A swing-out stabiliser leg is locked by a latch, a plate 9.5 mm thick that drops into a notch in the hinge lug. This part, fixed on top of the leg, supports one flank of the latch near its nose. An ear supports the other flank.

Distances are outward from the hinge axis and up from the hinge's mid-height:

- Latch nose: 47 out, 41 up. Latch pivot: 98 out, 42 up.
- Leg's top face: 23.7 up at 56 out, falling outward at 13°; the leg is 38 mm wide.
- The hinge lug stays still while the leg swings. It reaches 52 out, and its corner in the path of the swing lies 54.5 from the axis.
- The latch must lift freely. It runs 0.9 mm from this part, and when locked its foot rests on the leg about 67 out.
- A 300 N sideways knock at the roller, 758 out, puts 4.8 kN on the latch's nose and, levered about the latch's pivot, about 5.9 kN on this part's inner end.

120 a year, for outdoor use.

Support should be as near the nose as the lug allows, or the knock bends the latch. The guide therefore starts 56 mm from the hinge, 4 mm clear of the lug when locked and about 2 mm clear of its corner in the swing, and runs 30 mm outward.

Near its inner end it rises about 18 mm above the leg, where its rounded corner tops out 41 mm over the hinge's middle, so it just backs the latch at the height of the nose. Further out only 10 mm is needed, and the top slopes down. The base is cut to the leg's 13° and is welded there.

About 5.9 kN acting 17 mm above the base, on a section 30 × 9.53 mm, gives some 220 MPa on average, and more at the inner end, where the latch bears: spread at 45°, the load bends only some 17 mm of the base, to about 390 MPa at the surface. A flat section carries 1.5 times the moment at which its surface first yields, so by the same sum S355 holds to 1.5 × 355 = 530 MPa, though its surface may yield a little; mild steel, at 1.5 × 235 = 350 MPa, would not hold. That calls for S355. The part is a laser-cut plate with its two upper corners rounded to 4 mm and one lower edge bevelled.

A square base cannot be welded strongly enough. The latch leaves no room for a bead on its side, and a fillet of 5 mm throat round the other three sides has a modulus of only some 266 mm³, which gives about 380 MPa even with the load spread over the guide's whole length; a fillet in S355 is good for some 250 MPa. The lower edge away from the latch therefore has a bevel 9 mm deep and 7 mm high, for a full-penetration weld from outside, which is as strong as the plate; a copper bar in the latch's place keeps the root flush. The bevel leaves an edge of only 0.5 mm on the latch's side, thin enough for the arc to melt through. The knock pulls on that side: an edge of 1.5 mm left unfused would leave 8 mm of weld at some 550 MPa, over the 530 MPa that S355 holds.

The model, in FreeCAD:

```python
"""Latch guide."""

import math
import FreeCAD as App
import Part
from FreeCAD import Vector

T5 = 4.76
T10 = 9.53
LEG_TUBE = (38.1, 57.15, T5, 7)
LEG_Z = 232
LEG_ROOT = 31.75
LEG_SLOPE = 13
LATCH_AT = (98, 274)
LATCH_GUIDE = (56, 86)


def sin(degrees):
    return math.sin(math.radians(degrees))


def cos(degrees):
    return math.cos(math.radians(degrees))


def tan(degrees):
    return math.tan(math.radians(degrees))


def leg_top(x):
    return LEG_Z + LEG_TUBE[1] / 2 / cos(LEG_SLOPE) - (x - LEG_ROOT) * tan(LEG_SLOPE)


def prism(points, direction):
    return Part.Face(Part.makePolygon(points + points[:1])).extrude(direction)


def make_latch_guide():
    """With the ear it takes a knock on the leg close to the latch's nose.

    x runs outward from the hinge axis, y up from the ground; the hinge's mid-height is at y = 232.
    """
    a, b = LATCH_GUIDE
    corners = [(a, leg_top(a)), (b, leg_top(b)), (b, leg_top(b) + 10), (a, LATCH_AT[1] + 2)]
    part = prism([Vector(x, y, 0) for x, y in corners], Vector(0, 0, T10))
    # The two upper corners
    upper = [e for e in part.Edges if e.BoundBox.ZLength > 1 and e.CenterOfMass.y > leg_top(a) + 1]
    part = part.makeFillet(4, upper)
    # The latch runs past z = 0; the other side's lower edge is bevelled, 9 deep and 7 high, for a full-penetration weld
    along = Vector(cos(LEG_SLOPE), -sin(LEG_SLOPE), 0)
    up = Vector(sin(LEG_SLOPE), cos(LEG_SLOPE), 0)
    edge = Vector(a, leg_top(a), T10) - along * 50
    return part.cut(prism([edge, edge + Vector(0, 0, -9), edge + up * 7], along * 100))


result = make_latch_guide()
Part.show(result)
```
